Upper half of a case for a 16 W air drive and a lithium cell. Origin at the case's centre on its underside; Z up, +Y rear.

- The base's rim lies at Z = 30: 98 x 118 mm, corners 28, wall 2.2. A lip stands 1.5 above it, set 1.2 inside the outline.
- A circuit board, top face at Z = 40.2, must be clamped down. Tapping screws 2.9 mm thick rise through it at (±39.5, ±24), tips at Z = 45.9.
- Touch springs on the board at (14, 2), (27, 22) and (27, -9) work at 7 to 8 mm length. A lamp sits at (14, -7).
- The 50 g cell lies along X at Y = -42.5, top at Z = 23, and must stay put upside down. The board ends at Y = -37.
- On the rim plane: a hexagonal air fitting, 11 across flats, at the rear, X = 2; a 9.5 mm grommet on the right, Y = 8.
- Warm air leaves at the rear.
- 2,000 a year.

A lithium cell beside a 16 W drive calls for a flame-retardant plastic, so I mould the lid in PC-ABS V0, wall 2.2 mm, drawn straight up with 2° on its sides.

The touch springs set the height. With the top at Z = 50 the inside is at 47.8, and the springs work at 7.6 mm. A panel 0.4 mm deep and a 0.2 mm dish over each key show the finger where to press and still leave 1.6 mm of plastic.

Four 6 mm bosses come down to Z = 40.2, so the case screws clamp the board as well. Their 2.4 mm holes run 7.4 mm deep, and the screws enter by 5.7.

A cross-shaped post reaches down past the board's edge to 0.3 mm above the cell. Its arms are 1.7 mm thick at the root: stiff both ways, without a thick lump under the top.

The rim is rebated for the lip with 0.15 mm of play. It carries the upper halves of the hexagon and the grommet hole, and six rear notches 11 mm high that widen towards the rim, so they need no slides.

CAD program (CadQuery, mm):

```python
"""Case lid."""

import math
import cadquery as cq

DRAFT = 0.6
CASE_W, CASE_L, CASE_H, CASE_R, CASE_SPLIT, CASE_WALL, CASE_DRAFT = 98.0, 118.0, 50.0, 28.0, 30.0, 2.2, 2
CASE_TOP_R, TOP_PANEL_IN, TOP_PANEL_DEEP = 5.0, 7.0, 0.4
TONGUE_W, TONGUE_H = 1.0, 1.5
CASE_SCREWS = [(x, y) for x in (-39.5, 39.5) for y in (-24, 24)]  # they also clamp the board, between the base's posts and the lid's bosses
RIM_VENT_W, RIM_VENT_PITCH, VENT_DRAFT, LID_VENT_H = 1.6, 5.5, 3, 11.0
REAR_VENTS = [s * (12.5 + k * RIM_VENT_PITCH) for s in (-1, 1) for k in range(3)]
KEYS = [(14, 2), (27, 22), (27, -9)]  # touch keys: power, faster, slower
KEY_D = 9.0
LAMP_AT, LAMP_D = (14, -7), 3.0  # light pipe over the status lamp
FOAM_T = 2.0
CELL_D = 19.0
CELL_Y = -42.5
CELL_PLAY = 0.3
CELL_Z = CASE_WALL + FOAM_T + CELL_D / 2 - 0.2
SOCKET_X = 2.0
AIR_SOCKET_D = 11.0
GROMMET_Y = 8.0
GROMMET_SEAT_D = 9.5
PCB_T = 1.6
PUMP_BOARD_Z = 38.6


def slope(degrees):
    return math.tan(math.radians(degrees))


def case_section(z, inset=0.0):
    inset += abs(z - CASE_SPLIT) * slope(CASE_DRAFT)
    outline = cq.Sketch().rect(CASE_W - 2 * inset, CASE_L - 2 * inset).vertices().fillet(CASE_R - inset)
    return cq.Workplane("XY", origin=(0, 0, z)).placeSketch(outline)


def make_case_form(inset):
    """The solid form of the lid, that far inside its skin."""
    form = case_section(CASE_SPLIT, inset).extrude(CASE_H - inset - CASE_SPLIT, taper=CASE_DRAFT)
    return form.faces(">Z").edges().fillet(CASE_TOP_R - inset)


def make_tongue(play):
    """The lip that sets the lid on the base."""
    return case_section(CASE_SPLIT, CASE_WALL - TONGUE_W - play).extrude(TONGUE_H + play, taper=5)


def make_case_ports():
    """The split holes for the air socket, six-sided so that it can't turn, and for the grommet."""
    socket_r = (AIR_SOCKET_D / 2 + 0.15) / math.cos(math.pi / 6)
    corners = [
        (socket_r * math.cos(math.radians(a)), socket_r * math.sin(math.radians(a))) for a in range(0, 360, 60)
    ]
    socket = (
        cq.Workplane("XZ", origin=(SOCKET_X, CASE_L / 2, CASE_SPLIT))
        .polyline(corners)
        .close()
        .extrude(1.5 * CASE_WALL, both=True)
    )
    grommet = (
        cq.Workplane("YZ", origin=(CASE_W / 2, GROMMET_Y, CASE_SPLIT))
        .circle(GROMMET_SEAT_D / 2)
        .extrude(1.5 * CASE_WALL, both=True)
    )
    return socket.union(grommet)


def make_post(x, y, z0, z1, d0, d1):
    direction = cq.Vector(0, 0, 1 if z0 < z1 else -1)
    return cq.Workplane(obj=cq.Solid.makeCone(d0 / 2, d1 / 2, abs(z1 - z0), cq.Vector(x, y, z0), direction))


def make_rim_vents():
    """Notches that widen towards the split."""
    narrow = RIM_VENT_W / 2
    wide = narrow + LID_VENT_H * slope(VENT_DRAFT)
    vents = cq.Workplane("XZ", origin=(0, (CASE_L - CASE_WALL) / 2, CASE_SPLIT))
    for x in REAR_VENTS:
        vents = vents.polyline(
            [(x - wide, 0), (x + wide, 0), (x + narrow, LID_VENT_H), (x - narrow, LID_VENT_H)]
        ).close()
    return vents.extrude(CASE_WALL, both=True)


top, board = CASE_H - 1.2, PUMP_BOARD_Z + PCB_T
lid = make_case_form(0).cut(make_case_form(CASE_WALL)).cut(make_tongue(0.15))
for x, y in CASE_SCREWS:
    lid = lid.union(make_post(x, y, top, board, 6.2, 6.0))
    lid = lid.cut(make_post(x, y, board, CASE_H - CASE_WALL - 0.2, 2.4, 2.2))
lid = lid.cut(cq.Workplane("XY").center(*LAMP_AT).circle(LAMP_D / 2).extrude(CASE_H + 1))
for size in ((8, 1.7), (1.7, 8)):  # a cross post keeps the cell in its cradles
    lid = lid.union(
        cq.Workplane(cq.Plane(origin=(0, CELL_Y, top), xDir=(1, 0, 0), normal=(0, 0, -1)))
        .rect(*size)
        .extrude(top - CELL_Z - CELL_D / 2 - CELL_PLAY, taper=DRAFT)
    )
lid = lid.cut(make_case_ports()).cut(make_rim_vents())
lid = lid.cut(case_section(CASE_H - TOP_PANEL_DEEP, TOP_PANEL_IN).extrude(TOP_PANEL_DEEP, taper=-30))
for x, y in KEYS:  # a shallow dish marks each touch key
    lid = lid.cut(make_post(x, y, CASE_H - TOP_PANEL_DEEP, CASE_H - TOP_PANEL_DEEP - 0.2, KEY_D, KEY_D - 1))

result = lid
```
